The pull on a crawler's tether is carried by its aramid braid. The braid is spread over a wedge, drawn into a conical socket and potted there. The wedge is the part wanted.

Datum: the wide end of the socket's cone; distances run along the pull.

- Socket: aluminium. A 22 mm bore in front of the datum, then a taper from 22 to 12 mm over 20 mm.
- The front bore is free for 11 mm before the datum, where a connector's back stands; the core's wires fan out to it in what the wedge leaves of that length.
- The tether's core, at most 6.3 mm across, runs through the middle and must not be pinched or cut.
- Pull 3000 N, repeated, and it must hold tighter as the pull grows.
- Potted in resin; damp may creep in along the braid.
- 150 a year.

To grip the braid along its whole length, the wedge copies the socket's taper: 20.9 down to 11.9 mm over 18 mm, a half angle of 14 degrees. It is 2 mm shorter than the socket's cone, so it can still draw in under load without bottoming. But braid and resin must lie between the two, so collar and cone are 1.1 mm smaller in diameter than the socket, which leaves 0.55 mm all round. A wedge 1 mm larger would leave only 0.05 mm, which is too little for a braid that bears 3000 N: it would jam at the wide end, in the straight bore.

A 7 mm bore passes the 6.3 mm core with 0.35 mm to spare all round. Both ends of the bore are chamfered by 0.5 mm, and the piece is tumbled, because a sharp edge would cut insulation or aramid. Yet the edge that the loaded braid bends over is the outer one at the tip, and tumbling alone hardly rounds it, so it is turned to a radius of 1.5 mm. At the tip, beside the chamfer, 1.9 mm of wall are left, of which the radius takes 1.2 mm. The pressure on the rounded cone is at most 3000 N / sin 14° over about 910 mm2, or 14 MPa, so the core isn't squeezed.

A 5 mm collar stands in front of the cone, within the 11 mm that is free, and leaves 6 mm for the wires. The piece is turned from stainless 304 bar, since damp can reach it and nobody can inspect it once potted.

The part in CadQuery (millimetres):

```python
"""Anchor cone. It wedges the tether's aramid braid in the socket"""

import cadquery as cq

EDGE = 0.5  # lead-in chamfer
ANCHOR_D = 22
ANCHOR_TIP_D = 13
ANCHOR_L = 18
ANCHOR_COLLAR = 5
TETHER_BORE = 7
BRAID_ROOM = 1.1  # in diameter, for braid and resin between cone and socket
ANCHOR_TIP_R = 1.5  # the loaded braid bends over this edge

cone = (
    cq.Workplane("XZ")
    .polyline([
        (TETHER_BORE / 2, -ANCHOR_COLLAR),
        ((ANCHOR_D - BRAID_ROOM) / 2, -ANCHOR_COLLAR),
        ((ANCHOR_D - BRAID_ROOM) / 2, 0),
        ((ANCHOR_TIP_D - BRAID_ROOM) / 2, ANCHOR_L),
        (TETHER_BORE / 2, ANCHOR_L),
    ])
    .close()
    .revolve(360, (0, 0, 0), (0, 1, 0))
)
cone = cone.edges("%CIRCLE").edges(cq.selectors.RadiusNthSelector(0)).chamfer(EDGE)
cone = cone.faces("<Z").edges(cq.selectors.RadiusNthSelector(-1)).chamfer(0.3)
cone = cone.faces(">Z").edges(cq.selectors.RadiusNthSelector(-1)).fillet(ANCHOR_TIP_R)

result = cone
```
